House a small camera and a Wi-Fi module on top of an underwater drone, watertight to 3 m. z runs forward along the lens axis from the shell's rear face, mm.

- Mast: a saddle of 17.5 radius cradles the shell from below, z 1 to 21. Centred at z 11 is a pocket 10.4 square, its floor 26.5 below the axis; a 2.9 tapping screw crosses it from the left, 22 below the axis.
- Camera: round board, 27 across, 1.6 thick; two 2.2 tapping screws at x ±10.2; lens 13 ahead of the board's rear face, plug 3 behind it.
- Window: clear disc, 32 x 3, glued in.
- Radio: 14 x 13 x 2, stuck on, above the lens axis.
- Cable: 5 diameter, enters on the axis from behind. Water must not creep in along it.

The mast may be pulled with 40 N. 20 a year.

The shell combines a cup, a square foot and posts inside, so I print it in PA12 with the window end up, and soak it with epoxy to close the pores.

It is 35 mm in diameter to suit the saddle, and 35 mm long. The 29 mm bore clears the camera's board by 1 mm a side and leaves 3 mm of wall. The window drops into a 32.4 mm recess, 3 mm deep, and rests on a ledge 1.7 mm wide. Water pressure pushes it onto that ledge, so the glue only has to seal.

Two posts hold the board's rear face at z 18. The lens then ends at z 31, 1 mm behind the window. The cable comes through a 5.2 mm hole into a well of 9 mm bore, which is filled with resin round the jacket's end and the separated cores; that blocks the path along the cable. The well's flat upper side carries the radio. The square foot fits the mast's pocket with 0.2 mm a side and has a pilot hole for the screw.

The model, in FreeCAD:

```python
"""Camera shell. z runs forward from its rear face; y points down, toward the mast."""

import FreeCAD as App
import Part
from FreeCAD import Vector

SIDES = (1, -1)
PILOT_29, PILOT_22 = 2.3, 1.7  # for thread-forming screws 2.9 and 2.2
FIT = 0.2
LEAD_IN = 0.4
FLIP = App.Placement(Vector(0, 0, 0), App.Rotation(Vector(1, 0, 0), 180))
WALL = 4
MAST_Y = 119
SHELL_D = 35
SHELL_L = 35
SHELL_BORE = 29
SHELL_Y = 108
TENON = 10
TENON_END = 26
TENON_SCREW = 22
WINDOW_D, WINDOW_T, CAMERA_Z, CAMERA_HOLES = 32, 3, 18, [(s * 10.2, 0) for s in SIDES]
WELL_D = 9
WELL_OUT = 12
WELL_FLOOR = 1.5
WELL_TOP = 12
CAMERA_CABLE_D = 5


def led_hole(d, depth):
    """Returns the cutter for a hole with a lead-in, down from the origin."""
    hole = Part.makeCylinder(d / 2, depth - LEAD_IN, Vector(0, 0, -depth))
    lead_in = Part.makeCone(d / 2, d / 2 + LEAD_IN, LEAD_IN, Vector(0, 0, -LEAD_IN))
    return hole.fuse(lead_in)


shell = Part.makeCylinder(SHELL_D / 2, SHELL_L)
shell = shell.makeFillet(0.8, [e for e in shell.Edges if e.CenterOfMass.z < 0.01])

tenon_z = MAST_Y - SHELL_Y
tenon = Part.makeBox(TENON, TENON_END, TENON, Vector(-TENON / 2, 0, tenon_z - TENON / 2))
tenon = tenon.makeChamfer(0.6, [e for e in tenon.Edges if e.CenterOfMass.y > TENON_END - 0.01])
shell = shell.fuse(tenon).removeSplitter()

shell = shell.cut(Part.makeCylinder(SHELL_BORE / 2, SHELL_L, Vector(0, 0, WALL)))
shell = shell.cut(led_hole(WINDOW_D + 2 * FIT, WINDOW_T).translated(Vector(0, 0, SHELL_L)))

for x, y in CAMERA_HOLES:
    shell = shell.fuse(Part.makeCylinder(2.8, CAMERA_Z - WALL, Vector(x, y, WALL)))
    shell = shell.cut(Part.makeCylinder(PILOT_22 / 2, 6, Vector(x, y, CAMERA_Z - 6)))

# potting well; the radio sticks on its upper face
well = Part.makeBox(WELL_OUT, WELL_OUT, WELL_TOP - WALL, Vector(-WELL_OUT / 2, -WELL_OUT / 2, WALL))
shell = shell.fuse(well)
shell = shell.cut(Part.makeCylinder(WELL_D / 2, WELL_TOP - WELL_FLOOR, Vector(0, 0, WELL_FLOOR)))

shell = shell.cut(led_hole(CAMERA_CABLE_D + FIT, WELL_FLOOR).transformed(FLIP.toMatrix()))

shell = shell.cut(
    Part.makeCylinder(PILOT_29 / 2, TENON, Vector(-TENON / 2, TENON_SCREW, tenon_z), Vector(1, 0, 0))
)

result = shell.removeSplitter()
Part.show(result)
```
